- Moving half of a cabinet door's hinge; the door has three. 3,000 a year.
- Datum: the axis of the 6 mm hinge pin, which stands upright.
- On the door: the skin's inner face is 7 in front of the axis. The edge flange's inner face is 8 to the left, and its edge ends 5.5 behind the axis. A stiffening channel, 14 deep on the skin, has its side face 19 to the right. The skin's bend has a 1.5 inside radius. All three may be welded to.
- On the cabinet: a fixed knuckle 34 long and 6.15 in radius turns between the leaf's supports, with about 1 mm of end play. Its foot lies 12 behind the axis.
- When the open door is leaned on, the flange bears on its stop and the pin pulls back with 2.7 kN.
- The door carries nothing electric and has no earth lead: only the zinc-plated hinge pins bond it to the earthed cabinet.
- Indoor use.

A load of 2.7 kN on a pin beside thin door sheet must be spread, so this leaf ties skin, flange and channel together. It is a stirrup of 2 mm S355: a back that lies on the channel, and two ears with 35.2 between them, which gives the knuckle 1.2 of play before coating.

Each ear runs the full 27 mm from flange to channel. Round the 6.3 bore it is 13 high and backs the flange on both sides of the stop; beyond that a 7 mm rib leads the moment to the channel. The front corner is cut off at 1.5 to clear the door's bend.

Each ear carries 1.35 kN: 113 MPa of bearing on 6 x 2 mm.

The blank is laser cut and bent. The bores are drilled afterwards in one pass, so that they line up. It is powder coated with the door, with the bores masked: the pin must bear on bare steel, since it bonds the door to earth.

The model, in CadQuery:

```python
"""Door leaf. A stirrup with its back on the stiffener. Its ears take the pin and brace the door's flange to both sides of the stop. The pin's axis is y."""

import cadquery as cq

DEPTH = 130
SHEET, BEND = 1.5, 1.5  # thickness and inside radius of the folded steel
DOOR_WIDTH = 458
DOOR_DEPTH = 20
DOOR_GAP = 3.5
DOOR_H = DEPTH + DOOR_GAP + DOOR_DEPTH
STIFFENER_WIDTH = 25
STIFFENER_X = -188
HINGE_X = -219.5
HINGE_H = 145
HINGE_BORE, HINGE_PLAY = 6.3, 1.2  # play along the pin, before coating
LEAF_LENGTH = 34
EAR_THICK, EAR_BEND, EAR_R, EAR_NOSE = 2, 3, 6, 4
EAR_RIB, EAR_CORNER = 7, 1.5  # height of the rib that runs on to the stiffener, and its blend
EAR_HEIGHT = DOOR_H - SHEET - HINGE_H
EAR_SPAN = LEAF_LENGTH + HINGE_PLAY + 2 * EAR_THICK
NOTCH_EDGE = -DOOR_WIDTH / 2 - HINGE_X  # from the pin, with the door shut

side, rib = EAR_SPAN / 2, EAR_HEIGHT - EAR_RIB
tip, back = NOTCH_EDGE + SHEET, STIFFENER_X - STIFFENER_WIDTH / 2 - HINGE_X
nose, nape = (EAR_R, -EAR_R), (EAR_R, rib)

# the ribs lead the moment of the stop into the stiffener
leaf = (
    cq.Workplane("XZ")
    .polyline([(tip + BEND, EAR_HEIGHT), (tip, EAR_HEIGHT - BEND), (tip, -EAR_R), nose, nape, (back, rib), (back, EAR_HEIGHT)])
    .close()
    .moveTo(0, 0)
    .circle(HINGE_BORE / 2)
    .extrude(side, both=True)
)
for (x, z), radius in ((nose, EAR_NOSE), (nape, EAR_CORNER)):
    leaf = leaf.edges(cq.selectors.NearestToPointSelector((x, 0, z))).fillet(radius)
leaf = leaf.edges("|Z and >X").fillet(EAR_BEND + EAR_THICK)

# space between the ears
inside = (
    cq.Workplane("XY")
    .box(back - EAR_THICK - tip, EAR_SPAN - 2 * EAR_THICK, 2 * EAR_HEIGHT, centered=(False, True, True))
    .edges("|Z and >X")
    .fillet(EAR_BEND)
    .translate((tip, 0, 0))
)

result = leaf.cut(inside)
```
